- Link between a crank and the sliding striker that feeds darts in a toy launcher. One turn of the crank feeds one dart, about once a second.
- Datum: the crank pin's axis. The striker's pin is 76 mm from it.
- The crank pin is 5 mm across at most, on a throw of 13 mm. The striker's pin is 3 mm.
- The crank lies in front and the striker behind. Feeding a dart pulls on the link, and the return pushes it against friction only.
- Height available between crank and lid: 2.3 mm.
- From 55.5 mm behind the crank's axis the link runs in a channel 12.4 mm wide.
- A clutch limits the crank to 0.19 N m.
- Greased; 100,000 a year.

The link is a flat bar with an eye at each end. Acetal can run on both pins without bushes, and the shape drops out of a two-plate mould.

The height allows 2.3 mm, so the bar is 1.8 mm thick and keeps 0.5 mm free in all. A bar this thin would buckle easily, but the hard stroke pulls it.

The channel sets the width. The link swings nearly 10 degrees, and where the channel begins its middle line stands up to 3.9 mm off centre. At 4 mm wide it clears the wall by about 0.2 mm.

At mid-stroke a jam pulls with 190 / 13 = 14.6 N. The weakest section is beside the crank pin: the eye is 7.8 mm across with a 5.15 mm hole, which leaves 2.65 x 1.8 = 4.8 mm² and gives 3 MPa. With the crank 15 degrees short of the stroke's front end, the same torque pulls with 68 N and gives 14 MPa, which acetal still bears. The other eye is 6 mm across with a 3.15 mm hole. Both holes have 0.15 mm of play.

The part in CadQuery (millimetres):

```python
"""Striker rod."""

import cadquery as cq

FIRE_PIN = 5
FIRE_ROD_L = 76
FIRE_ROD_Z = (9.7, 11.5)

low, high = FIRE_ROD_Z
rod = (
    cq.Workplane("XY", origin=(0, 0, low))
    .moveTo(FIRE_ROD_L / 2, 0).rect(FIRE_ROD_L, 4).extrude(high - low)
    .moveTo(0, 0).circle((FIRE_PIN + 2.8) / 2).extrude(high - low)
    .moveTo(FIRE_ROD_L, 0).circle(6 / 2).extrude(high - low)
    .moveTo(0, 0).circle((FIRE_PIN + 0.15) / 2).cutBlind(high - low)
    .moveTo(FIRE_ROD_L, 0).circle(3.15 / 2).cutBlind(high - low)
)

result = rod
```
